This is the moving half of a telescopic robot forearm with 350 mm of stroke. All positions are from its rear end.

- It runs inside a square tube that is 34 mm across inside.
- Fixed plastic pads near that tube's mouth leave a 30.3 mm square opening. Their middle is at 713 mm when the arm is in and at 363 mm when it is out.
- Four more pads travel on your part, centred at 16 mm. Each is 28 mm square, 2.85 mm thick with its shim, and has a 10 mm stud on its back. They need 0.3 mm of play in all across the outer tube.
- The wrist bracket sits on top of the front end, with two M6 screws through at 921 and 973 mm. An aluminium plug, 23.8 mm square and 90 mm long, fills the tube there and keeps the screws from crushing it.

With the arm out, bending at the fixed pads reaches 105 N m. Rain and grit get in. We make 25 a year.

The opening takes a standard 30 mm square tube with 0.3 mm of play. A 3 mm wall gives a section modulus of 2,657 mm³, so 105 N m makes 40 MPa, low for 6061-T6. It is sawn to 997 mm, which leaves 24 mm beyond the front screw, and anodised against wear by the pads.

At the rear, only 2 mm lies between the two tubes, too little for a 2.85 mm pad and shim. Each face is therefore milled 1 mm deep over the last 32 mm. That leaves 28 mm across: 28 + 2 × 2.85 = 33.7 mm, with the 0.3 mm of play asked for. The wall there is 2 mm, but bending has almost died away at these pads.

A 10 mm hole in each seat takes the pad's stud. Two 6.6 mm holes go through top and bottom for the bracket.

CAD program (build123d, mm):

```python
"""Sliding tube.

The origin lies 25 mm behind the tube's rear end, and the tube runs forward from there toward -x; z is up.
Each U is a distance forward from the origin, 25 more than from the rear end.
"""

from build123d import *

LEFT = (0, -1, 0)
RIGHT = (0, 1, 0)
DOWN = (0, 0, -1)
UP = (0, 0, 1)
CLEAR = {3: 3.4, 4: 4.5, 5: 5.5, 6: 6.6, 8: 9, 10: 11}  # ISO 273 medium clearance holes


def both(half, centre=0):
    return centre - half, centre + half


TUBE_WALL = 3
SLIDE = 30
SLIDE_U = (25, 1022)
PAD_BOSS = 10
PAD_U = 41
SEAT_ACROSS = 28
SEAT_L = 32
SLIDE_BOLTS_U = (946, 998)


def block(x, y, z, mode=Mode.ADD):
    """A box between the limits x, y and z."""
    with Locations(tuple(sum(r) / 2 for r in (x, y, z))):
        Box(*(abs(r[1] - r[0]) for r in (x, y, z)), mode=mode)


def hole(points, out, d, depth):
    """Holes from points on a face that looks toward out."""
    with Locations(*(Plane(p, z_dir=out) for p in points)):
        Cylinder(d / 2, depth, align=(Align.CENTER, Align.CENTER, Align.MAX), mode=Mode.SUBTRACT)


TUBE_FACES = [Vector(out) for out in (LEFT, RIGHT, DOWN, UP)]


def square_tube(size, span):
    block((-span[1], -span[0]), both(size / 2), both(size / 2))
    block((-span[1], -span[0]), both(size / 2 - TUBE_WALL), both(size / 2 - TUBE_WALL), Mode.SUBTRACT)


with BuildPart() as part:
    square_tube(SLIDE, SLIDE_U)
    with BuildSketch(Plane.YZ.offset(-SLIDE_U[0])):
        Rectangle(SLIDE, SLIDE)
        Rectangle(SEAT_ACROSS, SEAT_ACROSS, mode=Mode.SUBTRACT)
    extrude(amount=-SEAT_L, mode=Mode.SUBTRACT)
    for out in TUBE_FACES:
        hole([Vector(-PAD_U, 0, 0) + out * SLIDE / 2], out, PAD_BOSS, TUBE_WALL)
    hole([(-u, 0, SLIDE / 2) for u in SLIDE_BOLTS_U], UP, CLEAR[6], SLIDE)

result = part.part
```
